This part hangs a 250 kg glass lifter on a crane hook. It sits between two lugs on top of the lifter's arm. Datum: the axis of the lower bolt; u points toward the glass, v up.

- Lugs: inner faces 10.5 mm apart.
- Bolt: carries a 12.7 mm sleeve at (0, 0), on which the part swings.
- Lock pin: 11.95 mm, at (-2, 39).
- Hook: 1 to 2 t, needs an opening 50 mm wide, centred at (41, 90).
- Second setting: swung 42 degrees away from the glass, with the same pin in other lug holes. The arm's top corner at (-15.5, 8) must stay clear.
- Load: 5.3 kN at the hook, leaning 6 degrees from v away from the glass. That is the 500 kg which the lifter takes with extensions on its rails, and its own 40 kg; the extensions' own weight comes on top. Proof load twice that, no permanent set.
- Outdoors, with steel hooks rubbing in it. 300 a year.

The gap of 10.5 mm suggests one flat plate, so I laser-cut it from 9.53 mm S355, which leaves about 1 mm of play in all. The edges are then milled to a 2 mm radius, so that the hook doesn't ride on a sharp corner. Zinc protects it.

The opening is 51 mm wide and runs down to a smaller end, 68 mm long in all, which gives the hook's point room to enter. The ring round it is 17 mm wide. Taken as a free ring, its crown bends with 0.318 x 5300 N x 34 mm, about 132 MPa with the rounded edges. The proof load gives 265, under the yield of 355, which leaves room for the extensions' own weight. A ring 14 mm wide would be too narrow by this sum: it bends with 0.318 x 5300 N x 32.5 mm, about 190 MPa, and 380 at the proof load.

Below, the plate widens into bosses round the two holes. The bolt hole is 13 mm for a free swing on the sleeve, the pin hole 12.3 mm. A hollow in the edge between the bosses lets the arm's corner in at the second setting; a straight edge there would hit it.

The part in build123d (millimetres):

```python
"""Eye."""

import math
from build123d import *

T_SHEET = 3.04
T_HEAVY = 9.53
PIN_HOLE = 12.3
ARM = 34.925
ARM_Y = -40
ARM_HIGH = 524
ARM_TOP = ARM_HIGH + T_SHEET
EYE_BOLT = (-7, 519)
EYE_PIN = (-9, 558)
EYE_SWING = 42
EYE_HOLE = 13
EYE_CENTRE, EYE_R, EYE_OPENING, EYE_TAIL, EYE_EDGE = (34, 609), 42.5, 25.5, (21, 580, 11), 2  # the ring is 17 mm wide, for the proof load


def swung(point, centre, angle):
    p = Vector(point[0] - centre[0], point[1] - centre[1]).rotate(Axis.Z, angle)
    return (centre[0] + p.X, centre[1] + p.Y)


def belt(*circles):
    """The face inside a belt that runs anticlockwise round circles (x, y, radius); one of negative radius presses it in."""
    spans = []
    for (x0, y0, r0), (x1, y1, r1) in zip(circles, circles[1:] + circles[:1]):
        a = math.atan2(y1 - y0, x1 - x0) - math.acos((r0 - r1) / math.hypot(x1 - x0, y1 - y0))
        spans.append((a, (x0 + r0 * math.cos(a), y0 + r0 * math.sin(a)), (x1 + r1 * math.cos(a), y1 + r1 * math.sin(a))))
    with BuildSketch() as sketch:
        with BuildLine():
            for (a, start, end), (_, following, _) in zip(spans, spans[1:] + spans[:1]):
                Line(start, end)
                TangentArc(end, following, tangent=(-math.sin(a), math.cos(a)))
        make_face()
    return sketch.face()


def pierce(plane, spots, d, depth=None):
    """Holes in the part being built: through all, or depth into the plane."""
    with BuildSketch(plane, mode=Mode.PRIVATE) as holes:
        with Locations(*spots):
            Circle(d / 2)
    extrude(holes.sketch, amount=-depth if depth else 500, both=not depth, mode=Mode.SUBTRACT)


from_bolt = lambda p: (p[0] - EYE_BOLT[0], p[1] - EYE_BOLT[1], *p[2:])
EYE_PIN_SPOT = from_bolt(EYE_PIN)
ARM_CORNER = from_bolt((ARM_Y + ARM / 2, ARM_TOP))


def eye_faces():
    """The eye's outline, relieved to swing past the arm's corner, and its opening for a 2 t hook."""
    corner = swung(ARM_CORNER, (0, 0), -EYE_SWING)
    relief = (corner[0] - 5, corner[1] + 2, -7)
    return belt((0, 0, 14), (*from_bolt(EYE_CENTRE), EYE_R), (*EYE_PIN_SPOT, 15), relief), belt((*from_bolt(EYE_CENTRE), EYE_OPENING), from_bolt(EYE_TAIL))


face, opening = eye_faces()
with BuildPart() as part:
    extrude(face, amount=T_HEAVY)
    extrude(opening, amount=T_HEAVY, mode=Mode.SUBTRACT)
    fillet(part.faces().filter_by(Plane.XY).edges(), EYE_EDGE)
    pierce(Plane.XY, [(0, 0)], EYE_HOLE)
    pierce(Plane.XY, [EYE_PIN_SPOT], PIN_HOLE)

result = part.part
```
